- The only part of a wafer dryer's rotor that wafer edges touch: 25 wafers slide against it as their cassette turns over.
- Datum: the face of the steel plate it stands on. The wafers lie between 26 and 141 mm.
- It goes over a steel core 154 mm tall. The core is 10 mm thick up to 10 mm height, then 9.4 mm, with a 9.7 mm land from 151.5 to 153 mm. A weld blend of R0.8 surrounds its foot.
- A steel ring backs it from 145 to 150 mm, in a 13 mm notch, with 200 N at full speed.
- Fitted, turned and removed by hand; water must stay out of the gap round the core.
- Rinse at 20 °C with traces of acid, then nitrogen at 80 °C.
- 400 a year, without moulds.

PTFE is soft on wafer edges and withstands the acid and the heat. Stock 1/2 × 3/8 inch tube, 12.7 × 9.53 mm, fits the notch and clears the 9.4 mm core, so only the ends need machining.

The foot is bored to 9.9 mm for 12 mm and the mouth to 9.6 mm for 4.5 mm. Each is 0.1 mm tight on the core, which keeps rinse water out, while the long middle only has to stretch by 0.17 mm over the land as a hand pushes it on.

From 20 to 80 °C a 154 mm sleeve grows about 1.1 mm. The mouth is deeper than the land is long, so the head can slide over it.

A 0.8 mm countersink at the foot clears the weld's blend. Outside, a 0.2 mm chamfer helps the foot find the notch, and the head is rounded to R1.2. The sleeve is round all along, so a worn line can be turned away from the wafers.

CAD program (FreeCAD, mm):

```python
"""Retainer sleeve."""

import FreeCAD as App
import Part
from FreeCAD import Vector

RING_T = 5
ROOM = 145  # from plate to ring; all 25 wafers lie between them
SLEEVE_D, SLEEVE_BORE, SLEEVE_R = 12.7, 9.53, 1.2  # stock 1/2 x 3/8 inch PTFE tube, the only part of the rotor that touches a wafer
SLEEVE_L = ROOM + RING_T + 4
SLEEVE_LEAD, SOCKET_LEAD = 0.2, 0.8  # chamfers that find the ring's notch, and clear the blend of the core's weld
ROOT_D, ROOT_L = 10, 10  # the bar as drawn, where it bends most; it anchors the sleeve's foot
LAND_D = 9.7
RAMP = 1
TIGHT = 0.1  # of the sleeve's bored ends on root and land
SOCKET_L, MOUTH_L = ROOT_L + 2 * RAMP, 4.5  # those ends; the mouth lets the warm sleeve grow 1.1 over the land

sleeve = Part.makeCylinder(SLEEVE_D / 2, SLEEVE_L)
sleeve = sleeve.makeFillet(SLEEVE_R, [e for e in sleeve.Edges if e.CenterOfMass.z > SLEEVE_L - 0.01])
sleeve = sleeve.makeChamfer(SLEEVE_LEAD, [e for e in sleeve.Edges if e.CenterOfMass.z < 0.01])

bore = Part.makeCylinder(SLEEVE_BORE / 2, SLEEVE_L + 2, Vector(0, 0, -1))
mouth = Part.makeCylinder((LAND_D - TIGHT) / 2, MOUTH_L + 1, Vector(0, 0, SLEEVE_L - MOUTH_L))
socket = Part.makeCylinder((ROOT_D - TIGHT) / 2, SOCKET_L + 1, Vector(0, 0, -1))
lead_r = (ROOT_D - TIGHT) / 2 + SOCKET_LEAD
lead = Part.makeCone(lead_r, 0, lead_r)  # 90 degree countersink
for tool in (bore, mouth, socket, lead):
    sleeve = sleeve.cut(tool)

result = sleeve.removeSplitter()
Part.show(result)
```
